- Output gear that rolls a robot's soft arm about its own axis, 180 degrees each way, at up to 50 degrees per second.
- Mates with a hardened pinion of 19 teeth, module 1.5, 20 degrees, 13 mm wide, at 60 mm centres.
- Sits on a hollow shaft with a spigot of 45.96 mm. The shaft's flange, 72 mm across and 7 mm thick, has six M5 threads on a 61 mm circle, and its back lies level with the gear's back.
- Long screws also clamp a stack of other parts through the gear.
- Room in the greased case: 97 mm across, 14 mm wide.
- Torque 35 N m, peak 45 N m.
- Five a year.

Centres of 60 mm at module 1.5 call for 80 teeth in all, so this gear has 61, and its 94.5 mm tip circle fits the case. The pitch radius is 45.75 mm, so 45 N m puts 984 N on the teeth. Over 12 mm of width that makes roughly 920 MPa of flank pressure against the small pinion. Only a hard surface lasts under that, hence 16MnCr5, hobbed and then case-hardened. The bore is ground afterwards, since hardening distorts it and the bore centres the teeth.

To save length the gear sits over the shaft's flange. A recess 76 mm across and 7 mm deep takes the flange and leaves a 5 mm web to be clamped. Under the tooth roots about 6 mm of rim remains.

Six 5.5 mm holes on the 61 mm circle pass the screws. The teeth are thinned by 0.1 mm for backlash, so that small errors in the centres do not jam the pair.

The part in CadQuery (millimetres):

```python
"""Roll gear."""

import math
import cadquery as cq

ROLL_TEETH = 61
MODULE = 1.5
BACKLASH = 0.1
GEAR_Z = 41
GEAR_W = 12
FLANGE_Z = 48
GEAR_BORE = 46
NECK_SCREWS = (61, 6)


def polar(r, angle):
    return r * math.cos(math.radians(angle)), r * math.sin(math.radians(angle))


def circle_of(d, count, start=0):
    return [polar(d / 2, start + 360 * k / count) for k in range(count)]


def gear_outline(teeth):
    """Involute teeth of 20 degrees, thinned by the backlash; one tooth lies on +x."""
    r = MODULE * teeth / 2
    base, root, tip = r * math.cos(math.radians(20)), r - 1.25 * MODULE, r + MODULE
    middle = (root + tip) / 2
    involute = lambda at: math.sqrt(at * at / base / base - 1) - math.acos(base / at)
    half = lambda at: math.degrees((math.pi * MODULE / 2 - BACKLASH) / 2 / r + involute(r) - involute(at))
    outline = cq.Workplane("XY").moveTo(*polar(root, -half(root)))
    for k in range(teeth):
        angle = 360 * k / teeth
        if k:
            outline = outline.lineTo(*polar(root, angle - half(root)))
        outline = (
            outline.threePointArc(polar(middle, angle - half(middle)), polar(tip, angle - half(tip)))
            .lineTo(*polar(tip, angle + half(tip)))
            .threePointArc(polar(middle, angle + half(middle)), polar(root, angle + half(root)))
        )
    return outline.close()


recess = FLANGE_Z - GEAR_Z
flange_recess = (
    cq.Workplane("XZ")
    .polyline([(0, 0), (38, 0), (38, recess - 1), (37, recess), (0, recess)])
    .close()
    .revolve(360, (0, 0, 0), (0, 1, 0))
)

gear = (
    gear_outline(ROLL_TEETH)
    .pushPoints([(0, 0)])
    .circle(GEAR_BORE / 2)
    .pushPoints(circle_of(*NECK_SCREWS))
    .circle(2.75)
    .extrude(GEAR_W)
    .cut(flange_recess)  # over the shaft's flange
)

result = gear
```
